Just above the ankle, a gait trainer's leg must hold the patient's leg close without pinching it. Design the padded wrap that does this.

- It hangs on one M4 screw in the flat inner face of a metal guide 66 mm wide. The screw passes a flanged eyelet with a 6 mm barrel, which also holds a 25 mm closing strap behind the wrap. The eyelet's 12 mm flange and the screw's button head are on the leg's side, and together stand 3 mm high.
- The screw lies 342 mm below the knee axis, and the knee drive can give 92 N m.
- It should close on a leg of about 290 mm girth over clothing, and let out by 100 mm.
- A therapist opens and closes it several times a day, and it has to suit left and right.
- 200 a year, wiped or washed between patients.

If this wrap alone took the knee's peak torque it would see 92 / 0.342 = 270 N. I make it 82 mm tall, so over the 90 mm width of the leg that is about 37 kPa, which 5 mm of nylon-faced padding can soften.

For the range of girths the band goes round one and a half times. It is single on the side toward the guide, where it has to lie flat, and laps itself by about 160 mm on the far side. The pad over the screw takes up at most 20 mm of that. Let out by 100 mm, the wrap still laps 40, so there is never a gap for skin to be caught in. The strap has to let out as far, so I ask its designer for a tail of 150 mm in place of about 93: 100 for the leg, 20 for the pad and 30 to hold by.

The material is cut with a sealed edge, so it doesn't fray in the wash, and is set to its curve over a form. It then stays open in roughly the right shape while the leg goes in. One 6.1 mm hole at mid-height takes the eyelet, which keeps the wrap symmetric and usable on either leg.

On the leg's side the screw's head and the eyelet's flange stand 3 mm proud of the wrap. Left bare, they would press into the leg, where the fibula lies close under the skin. So a pad of 60 x 60 mm lies inside, centred on the screw, of two layers of the same 5 mm padding, sewn together: the one next to the wrap has a 14 mm hole round the flange, the other is whole. Its rear edge is sewn to the wrap, so it can't get lost in the wash. Hook-and-loop tape holds the rest, so it folds back and the screw can still be reached.

The part in CadQuery (millimetres):

```python
"""Ankle cuff, drawn about its screw: x runs inward from the wrap's outer face at the guide, y forward, z along the leg."""

import math
import cadquery as cq

EYELET_HOLE = 6.1


def wrap(x0, x1, y0, y1, r, end):
    """Middle line of a cuff that goes round one and a half times: it is whole on the side x0, and laps itself on the side x1."""
    return [(end, y1), (x1, y1, r), (x1, y0, r), (x0, y0, r), (x0, y1 - LAP, r), (x1 - LAP, y1 - LAP, r - LAP), (x1 - LAP, y0 + LAP, r - LAP), (end, y0 + LAP)]


def beside(path, gap):
    """A path that runs parallel to another, gap to its left."""
    points = [cq.Vector(*p[:2]) for p in path]
    ways = [(b - a).normalized() for a, b in zip(points, points[1:])]
    out = []
    for k, (p, corner) in enumerate(zip(points, path)):
        a, b = ways[max(k - 1, 0)], ways[min(k, len(ways) - 1)]
        q = p + cq.Vector(-a.y - b.y, a.x + b.x) * (gap / (1 + a.dot(b)))
        out.append((q.x, q.y, *(r - math.copysign(1, a.cross(b).z) * gap for r in corner[2:])))
    return out


PADDING = 5
LAP = PADDING + 0.2
ANKLE_CUFF = (wrap(PADDING / 2, 103, -47, 49, 39, 48), PADDING, 82)
# The pad over the screw: two layers of padding, which follow the wrap's inner face for 30 each way; the rear edge is sewn to the wrap, and hook-and-loop tape holds the rest
SCREW_PAD = (beside([(11.5, -33), (PADDING / 2, -21, 39), (PADDING / 2, 20.4, 39), (14.2, 32.7)], -LAP - PADDING / 2), 2 * PADDING, 60)
PAD_SEAM = (beside([(11.35, -32.8), (10.45, -31.6)], -LAP / 2), 1, 58)  # it reaches into both wrap and pad
FLANGE_HOLE = 14  # round the eyelet's 12 mm flange


def outline(path):
    """A closed wire through corners (x, y) or (x, y, radius); the first corner is sharp."""
    points = [cq.Vector(*p[:2]) for p in path]
    sketch = cq.Workplane("XY").moveTo(*path[0][:2])
    for k in range(1, len(path)):
        p, corner = points[k], path[k]
        if len(corner) < 3:
            sketch = sketch.lineTo(p.x, p.y)
            continue
        a, b = (points[k - 1] - p).normalized(), (points[(k + 1) % len(points)] - p).normalized()
        half, r = math.acos(a.dot(b)) / 2, corner[2]
        start, end = p + a * (r / math.tan(half)), p + b * (r / math.tan(half))
        middle = p + (a + b).normalized() * (r / math.sin(half) - r)
        sketch = sketch.lineTo(start.x, start.y).threePointArc((middle.x, middle.y), (end.x, end.y))
    return sketch.close()


def band(path, t, width):
    """A strip of one thickness, bent along a path; it is symmetric about z = 0, so that it serves both sides."""
    return outline(beside(path, t / 2) + beside(path, -t / 2)[::-1]).extrude(width / 2, both=True)


cuff = band(*ANKLE_CUFF).cut(cq.Workplane("YZ").circle(EYELET_HOLE / 2).extrude(PADDING))

# The pad's hole is set out from its outer face, not its middle line, so that it ends between the two layers
pad = band(*SCREW_PAD).cut(cq.Workplane("YZ").circle(FLANGE_HOLE / 2).extrude(LAP + PADDING))

result = cuff.union(band(*PAD_SEAM)).union(pad)
```
